On top of a valve actuator, a turning cover shows from across the room whether the valve is open; 10,000 a year. Heights are from the shaft's end, which stands 20 mm above the housing. The shaft is 14 mm across with two flats 10 mm apart, 12 mm long, and an M6 thread for a screw with a 13.6 mm flange. A circlip reaches 10.4 mm from the axis, up to -17.5. Four coloured clips, 8 mm wide, must fit at 90 degrees to each other and be exchangeable. They span -19.5 to +0.9, and each grips a 1.6 mm wall, whose outer face is 16.8 mm from the axis, from -18.1 to -0.5. Their hooks are 1.4 mm thick, reach in to 14 mm and have 0.4 mm barbs. A circle of 45 mm is free.

The cover only has to be seen and turned, so I mould it in black ABS as a hollow drum, 37.5 mm across and 20.7 mm high. Its rim ends 0.5 mm above the housing and hides the circlip.

A hub hangs from the roof and fits the shaft's flats over 10 mm, with 0.1 mm of play a side at the roof, so the drum can't slip round. The roof rests on the shaft's end and is 1.2 mm thick there, with a 6.6 mm hole for the screw, whose flange clamps it.

Four slots, 8.2 mm wide, are cut into the outside. Behind each stands the wall that the clip's hooks snap over, with a notch for the upper barb. The four are alike, so the colours can change places if the actuator is mounted crosswise.

The walls are 1.8 mm and the drum is cored from below, with 0.75 degrees of draft. The gate's mark lies under the screw's flange.

The part in CadQuery (millimetres):

```python
"""Indicator. Z starts at the drum's rim and points up; the shaft's end is at Z = 19.5."""

from math import radians, tan
import cadquery as cq

PLAY = 0.2
SHAFT_D = 14
FLATS = 10
DRUM_D, DRUM_H, DRUM_ROUND, DRAFT = 37.5, 20.7, 3, 0.75
DRUM_WALL = 1.8
HUB_H = 10
DRUM_HOLE = 6.6
DRUM_ROOF = 1.2
INSERT_W, INSERT_FROM, INSERT_SUNK = 8, 14, 0.3
INSERT_BACK, HOOK_T, BARB, CATCH_T = 16.8, 1.4, 0.4, 1.6
CATCH_TOP, CATCH_X = DRUM_H - INSERT_SUNK - HOOK_T, INSERT_BACK - CATCH_T
OUTWARD = (False, True, False)
QUARTERS = (0, 90, 180, 270)


def slope(angle):
    return tan(radians(angle))


def turned(radius, height, rounding):
    """A drafted round solid about Z with its top edge rounded."""
    return cq.Workplane("XY").circle(radius).extrude(height, taper=DRAFT).edges(">Z").fillet(rounding)


def flared(x, width, z, height):
    """A block outward from x that widens by the draft on its way up."""
    length, growth = DRUM_D / 4, 2 * height * slope(DRAFT)
    return (
        cq.Workplane("XY", origin=(x + length / 2, 0, z))
        .rect(length, width)
        .workplane(offset=height)
        .rect(length + growth, width + growth)
        .loft(ruled=True)
    )


def double_d(grow, length, taper):
    """The shaft's flatted end, grown by so much, hanging from the drum's roof."""
    top = DRUM_H - DRUM_ROOF
    end = grow - length * slope(taper)
    shaft = (
        cq.Workplane("XZ")
        .polyline([(0, top), (SHAFT_D / 2 + grow, top), (SHAFT_D / 2 + end, top - length), (0, top - length)])
        .close()
        .revolve(360, (0, 0), (0, 1))
    )
    flats = (
        cq.Workplane("YZ")
        .polyline([
            (-FLATS / 2 - grow, top),
            (FLATS / 2 + grow, top),
            (FLATS / 2 + end, top - length),
            (-FLATS / 2 - end, top - length),
        ])
        .close()
        .extrude(DRUM_D / 2, both=True)
    )
    return shaft.intersect(flats)


def drum_hollow():
    """The room under the drum, less its hub and the walls behind the inserts."""
    ceiling, inner_r = DRUM_H - DRUM_WALL, DRUM_D / 2 - DRUM_WALL
    backing = flared(CATCH_X, INSERT_W + 2 * CATCH_T, 0, DRUM_H).union(
        flared(INSERT_FROM - CATCH_T, INSERT_W + 2 * CATCH_T, CATCH_TOP - BARB - HOOK_T, 2 * DRUM_WALL)
    )
    foot = cq.Workplane("XY", origin=(INSERT_FROM, 0, 0)).box(
        INSERT_BACK - INSERT_FROM, INSERT_W + PLAY, HOOK_T, centered=OUTWARD
    )
    hollow = (
        turned(inner_r, ceiling, DRUM_ROUND - DRUM_WALL)
        .cut(double_d(DRUM_WALL, HUB_H, DRAFT))
        .union(double_d(PLAY / 2, HUB_H, -DRAFT))
    )
    for angle in QUARTERS:
        hollow = hollow.cut(backing.rotate((0, 0, 0), (0, 0, 1), angle))
    for angle in QUARTERS:
        hollow = hollow.union(foot.rotate((0, 0, 0), (0, 0, 1), angle))
    return hollow


slot = (
    flared(INSERT_BACK, INSERT_W + PLAY, 0, DRUM_H)
    .union(
        cq.Workplane("XY", origin=(INSERT_FROM - PLAY / 2, 0, CATCH_TOP))
        .box(DRUM_D / 4, INSERT_W + PLAY, DRUM_H, centered=OUTWARD)
    )
    .union(
        cq.Workplane("XY", origin=(INSERT_FROM - PLAY / 2, 0, CATCH_TOP))
        .box(CATCH_X - INSERT_FROM + PLAY / 2, INSERT_W + PLAY, 2 * BARB, centered=(False, True, True))
    )
)

drum = turned(DRUM_D / 2, DRUM_H, DRUM_ROUND).cut(drum_hollow())
for angle in QUARTERS:
    drum = drum.cut(slot.rotate((0, 0, 0), (0, 0, 1), angle))
drum = drum.cut(cq.Workplane("XY").circle(DRUM_HOLE / 2).extrude(DRUM_H))

result = drum
```
